Two earth wires meet on this part, which passes their current to a foot on the mounting rail. Positions run from the block's centre (x), the rail's top (y) and the housing's back face (z).

- Carry 300 A for 1 s from either wire, of up to 2.5 mm².
- Wires come straight down at x ±19.85, z 2.8, up to 2.3 mm across, to a floor at y 12.15. Stray strands must not leave toward the open side at z 5.
- At each end a spring loop stands against a face at x ±17.7. Its window, 2.9 mm wide and centred at z 2.8, is slid on from above, and then pulls the wire inward at about y 19.
- The foot's tab, 4 × 1.9 mm, comes up at x 5.4, z 2.3 to 4.2, and is spread on top at y 11.3.
- Directly behind the tab, a jumper's blade needs a 5.2 × 0.9 mm socket.
- The housing's back wall ends at z 0.6.
- Quantity: 2,000,000 a year, at −35 to +105 °C.

Current decides the material: tinned copper, 0.91 mm thick, stamped and bent in a progressive die. The middle is 4.4 mm wide, which gives 4.0 mm².

Both ends turn up, so each wire lies along an upright's outer face. The upright ends in a 2.7 mm tongue, which passes the 2.9 mm window. Its section is 2.46 mm². With no heat led away, 300 A warms it in 1 s by about 86 K from 20 °C, and by about 115 K from 105 °C, where copper resists more. The tongue bends inward by 45°, so the spring can be slid down it and then sits under the knee.

A flag folded outward from each upright closes the wire's pocket on the open side. It is sheared from the tongue, which keeps its full width behind the wire but joins the flat upright over only 1.9 mm, a short neck of 1.7 mm² that warms more.

One T-shaped opening takes the tab and the jumper. It leaves two webs of 1.4 mm² together. I accept that because they are only 4 and 5.2 mm long and the staked tab bridges them.

The part in CadQuery (millimetres):

```python
"""Current bar."""

import math

import cadquery as cq

PITCH, HEIGHT, HALF = 5, 28, 26.5
PLAY = 0.1
BACK = 0.6  # back wall
PEG_X = 5.4
BAR_T, BAR_R, BAR_Y = 0.91, 0.73, 10.4
BAR_TOP = BAR_Y + BAR_T
BAR_WIDE_X, UPRIGHT_X = 15.5, 17.7  # the end of the full width, and the upright's inner face
CONTACT_X = UPRIGHT_X + BAR_T  # the face on which the wire lies
UPRIGHT_Z = PITCH - BAR_R - BAR_T  # where the flag's bend begins
SHOULDER_Y, KNEE_Y = 18.2, 19.6
TONGUE_W = 2.7  # the flag is sheared from the tongue, which keeps its full width behind the wire
JUMPER_L, JUMPER_T = 5.2, 0.9  # the socket behind the foot's tab, for a jumper's sprung blade
BEND_X, BEND_Y = UPRIGHT_X - BAR_R, BAR_TOP + BAR_R  # the centre of the bend at the foot
TIP_L = 1.1  # the tongue's straight end, beyond the knee
FLAG_X, FLAG_Y, FLAG_DROP, FLAG_CORNER = 21.9, 12.4, 1, 1
SPRING_Z = (BACK + PITCH) / 2
FOOT_T, FOOT_Z = 1.9, 2.3
TAB_W = 4

# The section of the bent strip, with the knee at 45 degrees
c = math.cos(math.radians(45))
knee_out, knee_in = (BAR_R + BAR_T) * c, BAR_R * c
bar = (
    cq.Workplane("XY", origin=(0, 0, BACK))
    .moveTo(0, BAR_Y)
    .lineTo(BEND_X, BAR_Y)
    .tangentArcPoint((CONTACT_X, BEND_Y), relative=False)
    .lineTo(CONTACT_X, KNEE_Y)
    .tangentArcPoint((BEND_X + knee_out, KNEE_Y + knee_out), relative=False)
    .line(-TIP_L * c, TIP_L * c)
    .line(-BAR_T * c, -BAR_T * c)
    .lineTo(BEND_X + knee_in, KNEE_Y + knee_in)
    .tangentArcPoint((UPRIGHT_X, KNEE_Y), relative=False)
    .lineTo(UPRIGHT_X, BEND_Y)
    .tangentArcPoint((BEND_X, BAR_TOP), relative=False)
    .lineTo(0, BAR_TOP)
    .close()
    .extrude(PITCH - BACK)
)

# The upright's edges and the tongue, as (y, z)
side = cq.Workplane("YZ", origin=(BAR_WIDE_X, 0, 0))
above = (
    side.polyline([
        (0, UPRIGHT_Z), (SHOULDER_Y, UPRIGHT_Z), (SHOULDER_Y, SPRING_Z + TONGUE_W / 2),
        (HEIGHT, SPRING_Z + TONGUE_W / 2), (HEIGHT, PITCH), (0, PITCH),
    ])
    .close()
    .extrude(HALF)
)
below = (
    side.moveTo(SHOULDER_Y, 0)
    .rect(HEIGHT, SPRING_Z - TONGUE_W / 2, centered=False)
    .extrude(HALF)
)
bar = bar.cut(above).cut(below)

# The flag shuts the wire pocket on the open side, and its top edge guides the clamping leg
flag_outline = (
    cq.Workplane("XY")
    .polyline([
        (UPRIGHT_X, FLAG_Y), (FLAG_X, FLAG_Y), (FLAG_X, SHOULDER_Y - FLAG_DROP),
        (CONTACT_X + BAR_R, SHOULDER_Y), (UPRIGHT_X, SHOULDER_Y),
    ])
    .close()
    .extrude(PITCH)
    .edges("|Z")
    .edges(">X and <Y")
    .fillet(FLAG_CORNER)
)
flag = (
    cq.Workplane("XZ", origin=(0, SHOULDER_Y, 0))
    .moveTo(UPRIGHT_X, BACK)
    .lineTo(UPRIGHT_X, UPRIGHT_Z)
    .tangentArcPoint((CONTACT_X + BAR_R, PITCH), relative=False)
    .lineTo(FLAG_X, PITCH)
    .lineTo(FLAG_X, PITCH - BAR_T)
    .lineTo(CONTACT_X + BAR_R, PITCH - BAR_T)
    .tangentArcPoint((CONTACT_X, UPRIGHT_Z), relative=False)
    .lineTo(CONTACT_X, BACK)
    .close()
    .extrude(SHOULDER_Y - FLAG_Y)
    .intersect(flag_outline)
)
bar = bar.union(flag).mirror("YZ", union=True)

foot = cq.Workplane("XZ", origin=(PEG_X, BAR_TOP, 0))
tab = foot.center(0, FOOT_Z + FOOT_T / 2).rect(TAB_W, FOOT_T + PLAY).extrude(BAR_T)
jumper = (
    cq.Workplane("XZ", origin=(PEG_X, BAR_TOP, FOOT_Z - JUMPER_T / 2))
    .rect(JUMPER_L, JUMPER_T)
    .extrude(BAR_T)
)

result = bar.cut(tab).cut(jumper)
```
